Two openings in the sides of a robot's upper arm, one over a belt drive and one over cables, need the same removable lid, so 800 a year. Each opening has a flat rim 9 mm wide, whose outer edge is an arc of R63 about the elbow axis and one of R56 centred 160 mm below, joined by tangents; a 1 mm rubber gasket, pressed to 0.8 mm, lies on it. At the lower centre a Ø45 pulley flange ends 22.5 mm above the rim and can shift 1.5 mm either way; the lid may stand up to 50 mm proud, and must keep out coolant and survive knocks from chips and tools.

A deep, closed dome that takes knocks can be sand cast in A356 over a core. The wall is 4 mm, the sides slope 7° so that the pattern draws easily, and the top edge is rounded to 14 mm.

The dome is 26 mm deep, with its ceiling 22 mm above the joint. On the pressed gasket the pulley flange reaches 21.7 mm, so a Ø52 relief, cut 1 mm into the ceiling, raises the gap to 1.3 mm. Its radius exceeds the flange's by 3.5 mm, which covers the 1.5 mm shift.

Eight M4 screws sit in recesses open to the edge, on seats 4 mm above the joint. Short screws then do, and their heads stay within the outline. Two bosses on the outside carry blind M4 threads, which don't break through the wall.

The model, in CadQuery:

```python
"""Arm cover."""

import math
import cadquery as cq

DRILL_POINT = math.tan(math.radians(20)) / 2  # height of a 140 degree point, per diameter

HEAD_R = 63
LOBE_R = 56
LOBE = 160
DEPTH = 26
TAPER = 7
EDGE = 14
WALL = 4
SCREWS = [(45, 37.5, 40), (56.5, -43, 0), (53.5, -117, 0), (36.5, -196.5, -45)]
SCREWS += [(-x, y, 180 - way) for x, y, way in SCREWS]
SCREW_CLEAR = 4.5
RECESS_D = 8
SEAT = 4
BOSSES = [(0, -66), (30, -70)]
BOSS_TOP = DEPTH + 6
THREAD_D = 4
THREAD_PITCH = 0.7
THREAD_DEPTH = 5


def polar(r, angle):
    return r * math.cos(math.radians(angle)), r * math.sin(math.radians(angle))


def turned(profile):
    """Revolves (diameter, z) points about the Z axis."""
    points = [(d / 2, z) for d, z in profile]
    return cq.Workplane("XZ").polyline(points).close().revolve(360, (0, 0), (0, 1))


def dome(wall=0):
    """The cover's outside, or with a wall its inside, from the rim upward."""
    head, lobe = HEAD_R - wall, LOBE_R - wall
    lean = math.degrees(math.asin((HEAD_R - LOBE_R) / LOBE))
    hx, hy = polar(head, -lean)
    lx, ly = polar(lobe, -lean)
    return (
        cq.Workplane("XY")
        .moveTo(hx, hy)
        .threePointArc((0, head), (-hx, hy))
        .lineTo(-lx, ly - LOBE)
        .threePointArc((0, -LOBE - lobe), (lx, ly - LOBE))
        .close()
        .extrude(DEPTH - wall, taper=TAPER)
        .faces(">Z")
        .edges()
        .fillet(EDGE - wall)
    )


# Outside, with the bosses on top
result = dome()
boss = turned([
    (0, DEPTH - 1),
    (16, DEPTH - 1),
    (11.5, DEPTH + 1.2),
    (11, BOSS_TOP),
    (0, BOSS_TOP),
])
for x, y in BOSSES:
    result = result.union(boss.translate((x, y, 0)))

# Inside, leaving a drafted post around each screw
inside = dome(WALL)
post = turned([(0, 0), (RECESS_D + 6.45, 0), (RECESS_D + 9.05, DEPTH), (0, DEPTH)])
for x, y, _ in SCREWS:
    inside = inside.cut(post.translate((x, y, 0)))
result = result.cut(inside)

# Screw recesses, open to the outside, and their holes
for x, y, way in SCREWS:
    dx, dy = polar(5, way)
    recess = (
        cq.Workplane("XY", origin=(x + dx, y + dy, SEAT))
        .slot2D(10 + RECESS_D, RECESS_D, way)
        .extrude(DEPTH + 1 - SEAT)
    )
    result = result.cut(recess)
holes = (
    cq.Workplane("XY", origin=(0, 0, -0.5))
    .pushPoints([(x, y) for x, y, _ in SCREWS])
    .circle(SCREW_CLEAR / 2)
    .extrude(SEAT + 1)
)
result = result.cut(holes)

# over the motor's pulley
relief = cq.Workplane("XY", origin=(0, -LOBE, DEPTH - WALL - 1)).circle(26).extrude(2)
result = result.cut(relief)

# Tapped holes in the bosses
core = THREAD_D - THREAD_PITCH
deep = THREAD_DEPTH + 2 * THREAD_PITCH
tapping = turned([
    (0, 0.1),
    (THREAD_D, 0.1),
    (THREAD_D, -THREAD_DEPTH),
    (core, -THREAD_DEPTH),
    (core, -deep),
    (0, -deep - core * DRILL_POINT),
])
for x, y in BOSSES:
    result = result.cut(tapping.translate((x, y, BOSS_TOP)))
```
